A stepper motor stands upright above a router's vertical screw and drives it downward. It needs a seat on the plate that carries the axis.

- Motor: 56.4 mm square, 1.05 kg, pilot 38.1 mm, four M4 screws on a 47.14 mm square. Its mounting face looks down; take that face as z 0.
- Carrying plate: upright, 6 mm thick, its top 58 mm wide and ending at z -11. The motor's axis is 25 mm in front of its front face.
- M5 screws come through the plate from the front at x ±19, z -29 and -49. Nobody can hold a nut behind it.
- A coupling of 25 mm diameter turns below the motor and must come out upward with it.
- Load: the motor's weight and 1.9 N m. The screw's thrust is taken elsewhere.
- 120 a year.

A horizontal seat on an upright plate is an angle, and one bend makes it. It is S235, 5 mm thick, laser cut and bent, then drilled, tapped and powder coated. With no thrust to carry, 5 mm is set by the threads: six turns of M5 in the leg, seven of M4 in the seat.

The leg goes behind the carrying plate, so the screws enter from the front and need no nuts. The seat then reaches forward over the plate's top edge. The motor axis lies 5 + 6 + 25 = 36 mm from the leg's rear face.

The bend has an inner radius of 5 mm and ends 10 mm from that face. The nearest motor thread begins at 10.4 mm, just clear of it. Cut in the flat sheet, a hole so near would be drawn oval by the bending, and the pilot hole, whose edge lies at 16.8 mm, would also be over the die's opening of about 40 mm. So the pilot hole and the motor's four threads are made after bending, in one setting. A length of 66 mm supports the motor's face right to its front edge; at the rear its last 2 mm overhang the bend.

The 38.5 mm hole centres the pilot loosely and lets the 25 mm coupling through.

The part in OpenSCAD (millimetres):

```openscad
// Motor shelf.

$fn = 96;
eps = 0.01;

SIDES = [-1, 1];

// The four corners of a hole pattern about x, y.
function grid(x, y, along_x, along_y) =
    [for (i = SIDES, k = SIDES) [x + i * along_x / 2, y + k * along_y / 2]];

MOTOR_HOLES = 47.14;
MOTOR_PILOT = 38.1;
PILOT_HOLE = MOTOR_PILOT + 0.4;
SHAFT_H = 25;
PLATE = 6;
TAB_W = 58;
Z_MOTOR_Z = 685;
BRACKET_T = 5;
BRACKET_R = 5;
SHELF_LEG = 59;
SHELF_L = 66;
SHELF_BOLTS = grid(0, 646, 38, 20);
SHELF_AXIS = BRACKET_T + PLATE + SHAFT_H;
SHELF_HOLES = [
    [PILOT_HOLE, [[0, SHELF_AXIS]]],
    [4, grid(0, SHELF_AXIS, MOTOR_HOLES, MOTOR_HOLES)]
];
SHELF_LEG_HOLES = [for (p = SHELF_BOLTS) [p[0], p[1] - Z_MOTOR_Z]];

width = TAB_W;
length = SHELF_L;
leg = SHELF_LEG;
thickness = BRACKET_T;
radius = BRACKET_R;
holes = SHELF_HOLES;
leg_threads = SHELF_LEG_HOLES;

// Points of an arc about c, from angle a to angle b.
function arc(c, r, a, b, n = $fn / 4) =
    [for (i = [0 : n]) let (t = a + (b - a) * i / n) c + r * [cos(t), sin(t)]];

// The L profile, with both bend radii about one centre.
module section() {
    bend = [radius + thickness, -radius - thickness];
    polygon(concat(
        [[0, -leg]],
        arc(bend, radius + thickness, 180, 90),
        [[length, 0], [length, -thickness]],
        arc(bend, radius, 90, 180),
        [[thickness, -leg]]
    ));
}

// The holes of a table, down through the plate from the height top.
module pierce(table, top) {
    for (row = table, p = row[1])
        translate([p[0], p[1], top - thickness - eps])
            cylinder(d = row[0], h = thickness + 2 * eps);
}

difference() {
    rotate([90, 0, 90])
        linear_extrude(width, center = true)
            section();
    pierce(holes, 0);
    for (p = leg_threads)
        translate([p[0], -eps, p[1]])
            rotate([-90, 0, 0])
                cylinder(r = 2.5, h = thickness + 2 * eps);
}
```
